An ultrasonic sensor looks up from the drive box of a wafer flipper to see whether a wafer is there, about 250 mm above. Please design the holder that fixes it in the box's cover.

The cover is polished steel sheet, 0.91 mm thick, with a round hole of 16.3 mm. It can be reached from both sides before it is fitted. The sensor is a plastic cylinder with an M12 × 1 thread, 40 mm long and 15 g. It stands upright in the middle of the hole, with its face level with the holder's top, and must keep that height.

The top is wiped with alcohol, so it should stand only a few millimetres above the sheet and have no sharp rim. There is no load but the sensor's weight and the cloth. Room temperature is 5 to 40 °C. One per machine, 40 machines a year.

A sheet of 0.91 mm can't hold an M12 × 1 thread, so the bush brings its own: 9.5 mm of it. The load is 0.15 N, so plastic will do. Acetal turns cleanly from bar and stands alcohol, and 40 pieces don't repay a mould.

Outside, an M16 × 1 thread passes the 16.3 mm hole and takes a nut under the sheet. A flange 22 mm wide covers the hole's edge by 2.85 mm all round. It is 2.5 mm high and rounded by 1.5 mm, so a cloth slides over it.

Under the flange the thread ends in a groove 1.5 mm wide. That is more than the sheet's thickness, so the nut can run right up to the sheet. The wall there is (14.7 − 12) / 2 = 1.35 mm.

The bush reaches 8 mm below the flange. Sheet and a 4 mm nut use 4.9 mm; the end stays free as a seat for a second nut, which locks the sensor at its height. A shallow dish surrounds the sensor's face. It is 16 mm in diameter, and a square corner at its upper edge would be a sharp rim under the cloth. So that edge is rounded by 0.5 mm; 1 mm of the flat top remains.

The part in CadQuery (millimetres):

```python
"""Sensor bush. M16 x 1 outside, M12 x 1 inside."""

import cadquery as cq

EDGE = 0.5
RELIEF_W = 1.5
BUSH_D, BUSH_H, BUSH_THREAD, BUSH_L = 22, 2.5, 16, 8
BUSH_ROUND, BUSH_DISH, BUSH_SINK = 1.5, 16, 1
BUSH_RIM = 0.5  # rounds the dish's upper edge for the cloth
BUSH_NECK = 14.7
SONAR_D = 12

bush = (
    cq.Workplane("XZ")
    .moveTo(SONAR_D / 2, -BUSH_L)
    .lineTo(BUSH_THREAD / 2 - EDGE, -BUSH_L)
    .lineTo(BUSH_THREAD / 2, EDGE - BUSH_L)
    .lineTo(BUSH_THREAD / 2, -RELIEF_W)
    .lineTo(BUSH_NECK / 2, -RELIEF_W)
    .lineTo(BUSH_NECK / 2, 0)
    .lineTo(BUSH_D / 2, 0)
    .lineTo(BUSH_D / 2, BUSH_H - BUSH_ROUND)
    .tangentArcPoint((BUSH_D / 2 - BUSH_ROUND, BUSH_H), relative=False)
    .lineTo(BUSH_DISH / 2 + BUSH_RIM, BUSH_H)
    .tangentArcPoint((BUSH_DISH / 2, BUSH_H - BUSH_RIM), relative=False)
    .lineTo(BUSH_DISH / 2, BUSH_H - BUSH_SINK)
    .lineTo(SONAR_D / 2, BUSH_H - BUSH_SINK)
    .close()
    .revolve(360, (0, 0, 0), (0, 1, 0))
)

result = bush
```
